Design the single-use body that holds 96 PCR samples in a thermal cycler, 2,000,000 a year, with 8 x 12 wells at 9.0 mm pitch seated in 17° included block holes (5.6 mm mouth, 10 mm deep, to 6.4 mm mouth, 13 mm deep) in a 115 x 75 mm block top standing 8 mm above its surround. From the body's lowest point, the sealing surface lies at 15.3 to 15.6 mm, where a lid at up to 110 °C presses with 300 N on film, or 5.6 mm cap plugs enter 2.5 mm. It enters nests for plates 85.48 ±0.25 mm wide and up to 127.76 mm long, clears cover retainers 83.8 mm apart (18 mm wide, 26 mm either side of the middle) and 124.6 mm apart (22 mm wide, mid-end), shows its orientation, passes heat to 25 µL within a 6 s time constant, and survives one open autoclave cycle at 121 °C.

Heat and filling pull the well wall in opposite directions. In medical polypropylene, 0.25 mm gives about 4.7 s through the wall for 25 µL; 0.4 mm would give 6.6 s. Injection moulding suits the volume and lets wells, deck and skirt be one piece.

The cone is 6.0 mm across at 11 mm above the tip, so it seats in either hole with the tip at least 0.34 mm clear. Above it, a 0.32 mm neck feeds the cone, and the 5.5 mm bore grips the plug at the height of the deck and rim. Rims 0.8 mm high, with 0.48 mm lands, gather the lid's force to 0.33 MPa.

The 1.0 mm deck carries a 1.2 mm skirt ending 7.2 mm below its top, which hangs at most 4.8 mm below the block face. The outline is 126.3 x 85.5 mm, with 1.1 mm recesses for the retainers and a 6 mm cut corner for orientation. The skirt has 2° of draft, the rims about 2.5° and the necks 1°, so the mould opens in one straight pull.

CAD program (CadQuery, mm):

```python
"""Plate."""

from math import cos, pi, radians, sin, tan
import cadquery as cq

COLUMNS, ROWS, PITCH = 12, 8, 9
HEIGHT = 15.5  # well tip to rim, low profile
LENGTH, WIDTH, CORNER_R = 126.3, 85.5, 2.2
KEY, KEY_R = 6, 5  # cut corner at A12, and its blends
SKIRT_H, DRAFT, EDGE_R = 7.2, 2, 0.5
FOOT_W, FOOT_H, FOOT_R = 0.4, 1, 0.2
SKIRT_WALL, DECK_WALL, INSIDE_R = 1.2, 1, 0.3
RECESS_DEPTH, RECESS_RAMP, RECESS_R = 1.1, 2.2, 3
SIDE_RECESS, SIDE_RECESS_X, END_RECESS = 25, 26, 30
EJECTOR_D, EJECTOR_DEPTH = 3, 0.1  # a round mark between each four wells
RIM_D, RIM_H = 7, 0.8
RIM_BLEND = 0.15  # the small blends at the rim's edge and root are bevels
BORE_D, NECK_DRAFT = 5.5, 1
LEAD_IN, LEAD_IN_ANGLE = 0.5, 10
NECK_ROOT, NECK_ROOT_H = 0.4, 0.8  # gusset that leads the melt from deck to neck
CONE_ANGLE, SHOULDER_D, SHOULDER_Z = 17, 6, 11  # included angle; the neck goes straight on from the shoulder
CONE_WALL = 0.25
FLOOR = 0.3
DECK_Z = HEIGHT - RIM_H
UNDER_Z = DECK_Z - DECK_WALL
FOOT_Z = DECK_Z - SKIRT_H
HALF_CONE = radians(CONE_ANGLE / 2)


def slope(degrees):
    return tan(radians(degrees))


def cone_r(z, inset=0):
    """Radius of the cone at height z, `inset` under its outer face."""
    return SHOULDER_D / 2 + (z - SHOULDER_Z) * tan(HALF_CONE) - inset / cos(HALF_CONE)


def tip_arc(z, inset=0):
    """Middle and end of a round tip with its lowest point at z; it ends where it runs into the cone."""
    radius = cone_r(z, inset) * cos(HALF_CONE) / (1 - sin(HALF_CONE))
    sweep = pi / 2 - HALF_CONE
    return [(radius * sin(a), z + radius * (1 - cos(a))) for a in (sweep / 2, sweep)]


def outline():
    """Plan of the foot, with the cut corner and the six recesses."""
    x, y = LENGTH / 2, WIDTH / 2
    side = []
    for middle in (-SIDE_RECESS_X, SIDE_RECESS_X):
        floor = SIDE_RECESS / 2 - RECESS_RAMP
        side += [(middle - SIDE_RECESS / 2, -y), (middle - floor, RECESS_DEPTH - y),
                 (middle + floor, RECESS_DEPTH - y), (middle + SIDE_RECESS / 2, -y)]
    floor = END_RECESS / 2 - RECESS_RAMP
    end = [(x, -END_RECESS / 2), (x - RECESS_DEPTH, -floor), (x - RECESS_DEPTH, floor), (x, END_RECESS / 2)]
    far_side = [(-px, -py) for px, py in side]
    far_end = [(-px, -py) for px, py in end]
    corners = [(-x, -y), (x, -y), (-x, y)]
    key = [(x, y - KEY), (x - KEY, y)]

    points = [corners[0], *side, corners[1], *end, *key, *far_side, corners[2], *far_end]
    wire = cq.Wire.makePolygon([cq.Vector(*p) for p in points], close=True)
    for radius, places in (
        (CORNER_R, corners),
        (KEY_R, key),
        (RECESS_R, side + end + far_side + far_end),
    ):
        vertices = [
            v for v in wire.Vertices()
            if any((v.Center() - cq.Vector(*p)).Length < 1e-4 for p in places)
        ]
        wire = wire.fillet2D(radius, vertices)
    return cq.Workplane("XY", origin=(0, 0, FOOT_Z)).newObject([wire.moved(cq.Location((0, 0, FOOT_Z)))])


def well_outside():
    """Round tip, cone, shoulder, neck and raised rim, as a solid."""
    root_z = UNDER_Z - NECK_ROOT_H
    neck_r = SHOULDER_D / 2 + (root_z - SHOULDER_Z) * slope(NECK_DRAFT)
    return (
        cq.Workplane("XZ")
        .moveTo(0, 0)
        .threePointArc(*tip_arc(0))
        .lineTo(SHOULDER_D / 2, SHOULDER_Z)
        .lineTo(neck_r, root_z)
        .lineTo(neck_r + NECK_ROOT, UNDER_Z)
        .lineTo(RIM_D / 2 + RIM_BLEND, DECK_Z)
        .lineTo(RIM_D / 2, DECK_Z + RIM_BLEND)
        .lineTo(RIM_D / 2 - RIM_H * slope(DRAFT), HEIGHT)
        .lineTo(0, HEIGHT)
        .close()
        .revolve(360, (0, 0, 0), (0, 1, 0))
        .faces(">Z")
        .edges()
        .chamfer(RIM_BLEND)
    )


def well_inside():
    """The room in a well: round floor, cone, neck and lead-in."""
    mouth_z = HEIGHT - LEAD_IN
    neck_depth = (cone_r(mouth_z, CONE_WALL) - BORE_D / 2) / (tan(HALF_CONE) - slope(NECK_DRAFT))
    neck_z = mouth_z - neck_depth
    return (
        cq.Workplane("XZ")
        .moveTo(0, FLOOR)
        .threePointArc(*tip_arc(FLOOR, CONE_WALL))
        .lineTo(cone_r(neck_z, CONE_WALL), neck_z)
        .lineTo(BORE_D / 2, mouth_z)
        .lineTo(BORE_D / 2 + LEAD_IN * slope(LEAD_IN_ANGLE), HEIGHT)
        .lineTo(0, HEIGHT)
        .close()
        .revolve(360, (0, 0, 0), (0, 1, 0))
    )


plan, outside, inside = outline(), well_outside().val(), well_inside().val()

# Foot
foot = plan.toPending().extrude(FOOT_H, taper=DRAFT).faces(">Z").edges().fillet(FOOT_R)

# Skirt and deck
skirt = (
    plan.toPending()
    .offset2D(-FOOT_W)
    .extrude(SKIRT_H, taper=DRAFT)
    .faces(">Z")
    .edges()
    .fillet(EDGE_R)
)

# Open underside
underside = (
    plan.toPending()
    .offset2D(-FOOT_W - SKIRT_WALL)
    .extrude(SKIRT_H - DECK_WALL, taper=DRAFT)
    .faces(">Z")
    .edges()
    .fillet(INSIDE_R)
)

# Ejector seats
seats = (
    cq.Workplane("XY", origin=(0, 0, DECK_Z))
    .rarray(PITCH, PITCH, COLUMNS - 1, ROWS - 1)
    .circle(EJECTOR_D / 2)
    .extrude(-EJECTOR_DEPTH)
)

# Wells
grid = cq.Workplane("XY").rarray(PITCH, PITCH, COLUMNS, ROWS)
wells = grid.eachpoint(lambda loc: outside.moved(loc))
rooms = grid.eachpoint(lambda loc: inside.moved(loc))

result = foot.union(skirt).cut(underside).cut(seats).union(wells).cut(rooms)
```
